Between the two jaws of a gripper, its wedge drive lies open to chips and fingertips. Close that opening.

Take the finger mounting faces as z = 0, going into the gripper. The housing offers a seat at z = 2 mm, in a recess 24.4 mm along the jaw travel and 28.4 mm across, with 3.2 mm corner radii. Four M2 threads, 4.2 mm deep, are at ±8 mm along and ±10.6 mm across. The moving wedge and jaws come up to z = 2.3, so nothing may reach inward past the seat. User's fingers may pass across at z = 0, so nothing may stand above that.

There is no working load, only knocks and wiping. It comes off for service. 3,000 a year.

The space is 2 mm deep and the job is only to cover, so a flat sheet will do. I choose 1.52 mm stainless 304: it needs no coating after cutting, and its outer face lies 0.48 mm below the fingers.

The blank is 24 x 28 mm with 3 mm corners, which leaves 0.2 mm all round in the recess. It is laser-cut, then drilled and countersunk in a jig, and tumbled to take off the burrs.

The holes are 2.4 mm for M2 screws. Countersinks of 4.4 mm are 1 mm deep and leave 0.52 mm of straight hole below, so the heads sink into the sheet and clear the fingers. The inner face stays flat, as the wedge stops only 0.3 mm from it.

The part in build123d (millimetres):

```python
"""Top plate. Here z = 0 is its outer face, 0.48 mm in from the finger mounting faces; z goes into the gripper."""

from build123d import *

def corners(x, y):
    return [(x, y), (-x, y), (-x, -y), (x, -y)]


PLATE_LENGTH, PLATE_WIDTH, PLATE_THICKNESS, PLATE_R = 24, 28, 1.52, 3
PLATE_SCREWS, PLATE_HOLE_D, PLATE_SINK_D = corners(8, 10.6), 2.4, 4.4


def facing(normal, points):
    """Places on a face that looks along normal."""
    return [Plane(point, z_dir=normal).location for point in points]


with BuildPart() as plate:
    with BuildSketch():
        RectangleRounded(PLATE_LENGTH, PLATE_WIDTH, PLATE_R)
    extrude(amount=PLATE_THICKNESS)
    with Locations(*facing((0, 0, -1), PLATE_SCREWS)):
        CounterSinkHole(PLATE_HOLE_D / 2, PLATE_SINK_D / 2, counter_sink_angle=90)

result = plate.part
```
